A polishing head hangs from a robot's flange on a round stem. This part joins the stem to the two upright plates that carry the polisher and its air valve. The stem's axis is the datum, with x along the polisher's spindle.

- Stem end: 24 mm across. Two M5 screws come up from below at x = ±6.5. Two 4 mm dowels, at y = ±7, stand out 5 mm.
- Uprights, both 76 mm wide: one 12 mm thick with its middle at x = 50, one 8 mm thick at x = −47. Each has four M4 threads in its top edge, at y = ±9 and ±27.
- The four screws that hold the head to the robot lie above, on a 31.5 mm circle at 45°. A straight driver must reach them from below.
- The pad presses with 60 N along x, 64 mm below the stem's end, and may twist the head by 3.8 N m about the stem.
- 1,000 a year.

This is a flat plate whose value lies in where its holes are. I mill it from 6061, so that the dowel hole and all the screw holes come from one setting, then tumble it.

It is 120 × 76 × 6 mm. The 60 N acts 61 mm below the plate's middle, which bends it by 3.7 N m. Across the row of frame screws 58 mm of metal is left: 3,660 / (58 × 6² / 6) = 10.5 MPa.

The dowels take the twist, 3.8 N m over 14 mm, about 270 N each. One fits a 4 mm hole and the other a 4 × 5 mm slot that points to the first, so small errors in spacing don't jam them. Four 7 mm holes on the 31.5 mm circle let a driver through once the polisher is unclamped, and the rest of the head comes off the robot in one piece.

The part in CadQuery (millimetres):

```python
"""Head top plate, as it hangs: z = 0 is the robot's flange, 55 mm above the stem's lower end, where this plate begins."""

import cadquery as cq

CLEAR = {3: 3.4, 4: 4.5, 5: 5.5, 6: 6.6, 8: 9, 12: 14}
FLANGE_CIRCLE = 31.5
FRAME_TOP = -55
FRAME_L, FRAME_W, FRAME_T = 120, 76, 6
BACK_X = -51
BACK_T = 8
CLAMP_X = 44
CLAMP_T = 12

STEM_SPOTS = [(-6.5, 0), (6.5, 0)]
FRAME_SPOTS = [(x, y) for x in (BACK_X + BACK_T / 2, CLAMP_X + CLAMP_T / 2) for y in (-27, -9, 9, 27)]

PIN_SPOTS = [(0, -7), (0, 7)]  # the stem's two dowels carry the torque
PIN_FLOAT = 1  # one dowel fits a hole, and the other a slot so much longer toward it
PIN_D = 4
KEY_D = 7  # for a straight driver
FRAME_UNDER = FRAME_TOP - FRAME_T

top = (
    cq.Workplane("XY", origin=(0, 0, FRAME_UNDER))
    .rect(FRAME_L, FRAME_W)
    .extrude(FRAME_T)
    .edges("|Z")
    .fillet(2)
    .faces(">Z")
    .workplane(origin=(0, 0, FRAME_TOP))
    .pushPoints(FRAME_SPOTS)
    .hole(CLEAR[4])
    .pushPoints(STEM_SPOTS)
    .hole(CLEAR[5])
    .pushPoints(PIN_SPOTS[:1])
    .hole(PIN_D)
    .polarArray(FLANGE_CIRCLE / 2, 45, 360, 4)
    .hole(KEY_D)
    .pushPoints(PIN_SPOTS[1:])
    .slot2D(PIN_FLOAT + PIN_D, PIN_D, 90)
    .cutThruAll()
)

result = top
```
